The outlet side of a chassis fan has an open bearing tube in the middle of its motor base. Something must close it against dust and show the fan's ratings.

- It lies in a round recess 29.6 mm across and 0.3 mm deep, in glass-filled PBT.
- The tube's end, 10.6 mm outside with an 8.6 mm opening, is flush with the recess floor.
- The shaft's end turns 1.0 mm behind the floor, and 0.6 mm when the rotor is pushed. It mustn't be touched.
- Nothing may stand above the recess, since the fan can be mounted on this face.
- The base may come near 100 °C, and air flows past it.
- It goes on last, by hand, at any angle. 200,000 a year.

A printed disc of adhesive polyester (PET) closes the opening and carries the ratings in one piece. The film keeps its shape at 100 °C, where paper would age.

The disc is 29 mm across, which leaves 0.3 mm all round in the recess for placing by hand. It overlaps the plastic by (29 − 10.6) / 2 = 9.2 mm round the tube, a wide band for the adhesive. At 0.1 mm thick it lies 0.2 mm below the mounting face. It spans the 8.6 mm opening flat, clear of the shaft.

A plain round outline needs no alignment and is cut on a steel-rule die.

The model, in OpenSCAD:

```openscad
// Label.

$fn = 96;

LABEL_D = 29;
LABEL_T = 0.1;

cylinder(d = LABEL_D, h = LABEL_T);
```
